A bicycle's crank spindle turns on two rows of loose balls. This part is the outer track of the left row, and sets the play of both.

Datum: the left face of the crank shell, measured inwards.

- Shell: right-hand thread, 1.37 inch (34.8 mm) x 24 tpi, 14 mm long.
- Balls: 6.35 mm, on a pitch radius of 11.7 mm, centres 3.7 mm in. They press outwards and to the left at 45 degrees.
- Spindle: 16.5 mm in diameter, passing through.
- A lockring 4 mm thick screws on against the shell's face; the part must be held with a pin spanner while it is tightened.
- Load: 1,000 N at the spindle's left end puts about 2,100 N on this row.
- Grease inside, mud and water outside, with no separate seal.
- 10,000 a year.

The balls need a hard track and the thread a tough body, so I use 16MnCr5: cold forged, turned, threaded, case-hardened 0.5 mm deep to 60 HRC, then ground on the track and blackened.

The track is a rounded inner corner of 3.4 mm radius, slightly larger than the ball's 3.175, and the ball meets it at 45 degrees. That one corner takes both radial and end load.

The body reaches 12 mm into the shell, within its 14 mm of thread, and stands 4.5 mm out. The thread runs the full length, so the cup can be turned in until the play is gone and the lockring still has thread to grip. The last 0.5 mm shows beyond the ring.

Two spanner holes, 2.8 across on a 13 mm radius, are only 2.5 deep, which leaves 2.4 mm of metal over the track. The spindle's hole is 17.4, so just 0.45 mm a side is open to water, and grease has to fill it.

CAD program (CadQuery, mm):

```python
"""Adjustable cup. z runs outwards from the shell's left face, so depths into the shell are negative."""

from math import sqrt
import cadquery as cq

SHELL_W = 68
PLAY = 0.04  # at each ball; the fitter sets it to nothing
SHELL_THREAD = 34.8
CRANK_BALL = 6.35
CRANK_TRACK = 3.4
CRANK_PITCH_R = 11.7
CRANK_ROW = 30.3
CUP_L = 12
CUP_HOLE = 17.4
CUP_FACE = 4.5
PIN_HOLE_R = 13

reach = CRANK_TRACK - (CRANK_TRACK - CRANK_BALL / 2 - PLAY) / sqrt(2)
r = CRANK_PITCH_R + reach
z = CRANK_ROW - SHELL_W / 2 + reach  # z = 0 is the shell's face

result = (
    cq.Workplane("XZ")
    .moveTo(CUP_HOLE / 2, CUP_FACE)
    .lineTo(CUP_HOLE / 2, z)
    .lineTo(r - CRANK_TRACK, z)
    .tangentArcPoint((r, z - CRANK_TRACK), relative=False)
    .lineTo(r, -CUP_L)
    .lineTo(SHELL_THREAD / 2 - 0.9, -CUP_L)
    .lineTo(SHELL_THREAD / 2, 0.9 - CUP_L)
    .lineTo(SHELL_THREAD / 2, CUP_FACE - 0.9)
    .lineTo(SHELL_THREAD / 2 - 0.9, CUP_FACE)
    .close()
    .revolve(360, (0, 0, 0), (0, 1, 0))
    .faces(">Z")
    .workplane(origin=(0, 0, CUP_FACE))
    .pushPoints([(PIN_HOLE_R, 0), (-PIN_HOLE_R, 0)])
    .hole(2.8, 2.5)  # for a pin spanner
)
```
